In a toy built without glue, two upright plates are pushed up through a deck. This part keeps them from dropping out again when a child lifts the toy by the deck. The datum is the deck's top face, midway between the uprights.

- Uprights: 2.5 mm thick, 16 mm between their middles, and 26 mm long fore and aft. Each has a slit from its front edge to its middle, 2.4 mm high and centred 1.25 mm above the deck.
- The part slides in from the front by hand and stays put.
- A 5 mm collar turns beside the outer upright, with its centre 6.5 mm above the deck.
- Free room: 15 mm to each side of the datum, 25 mm to the front, and 18.5 mm to the rear, where a cable tie lies on the deck.
- Load: the hanging weight of wheels and motor, about 0.4 N, plus a child's tugs.
- Indoor use; 20,000 a year.

A 2.4 mm slit that must grip what slides into it points to 2.5 mm plywood, laser-cut. At this thickness the key's top lies 1.5 mm under the turning collar.

The uprights are slit only to their middle, so the key carries the other half of each joint: two slits from its rear edge, 13 mm deep, 2.4 mm wide and 16 mm apart. Pushed home, it is flush with the uprights at front and rear, which makes it 26 mm long.

The slit mouths widen by 0.5 mm at each side, so that both uprights find their slits at once. The plate reaches 2.5 mm past each upright, which closes the slits on the outside. That gives a width of 23.5 mm. The corners are rounded to 1.5 mm for small fingers.

The model, in build123d:

```python
"""Key. Slides into both hangers from the front, and locks them in the deck."""

from build123d import *

PLY = 2.5  # three-ply basswood, ordered sanded to this thickness
GRIP = 0.1  # slots are this much smaller than what is pushed into them; trial cuts hold their width within 0.05
SLOT = PLY - GRIP
LEAD_IN = 0.5  # at the mouths of slits
HANGER_PITCH = 16
KEY_OVERHANG = 2.5
KEY_L = 26
KEY_R = 1.5


def slit(depth):
    """Half of a cross-halving: it runs from its mouth at the origin along +x, and has a lead-in."""
    half = [(-LEAD_IN, SLOT / 2 + LEAD_IN), (0, SLOT / 2 + LEAD_IN), (LEAD_IN, SLOT / 2), (depth, SLOT / 2)]
    with BuildSketch() as outline:
        Polygon(*[(x, -y) for x, y in half], *reversed(half), align=None)
    return outline.sketch


with BuildPart() as key:
    with BuildSketch():
        RectangleRounded(HANGER_PITCH + PLY + 2 * KEY_OVERHANG, KEY_L, KEY_R)
        with Locations((0, KEY_L / 2)), GridLocations(HANGER_PITCH, 0, 2, 1):
            add(slit(KEY_L / 2), rotation=-90, mode=Mode.SUBTRACT)
    extrude(amount=PLY)

result = key.part
```
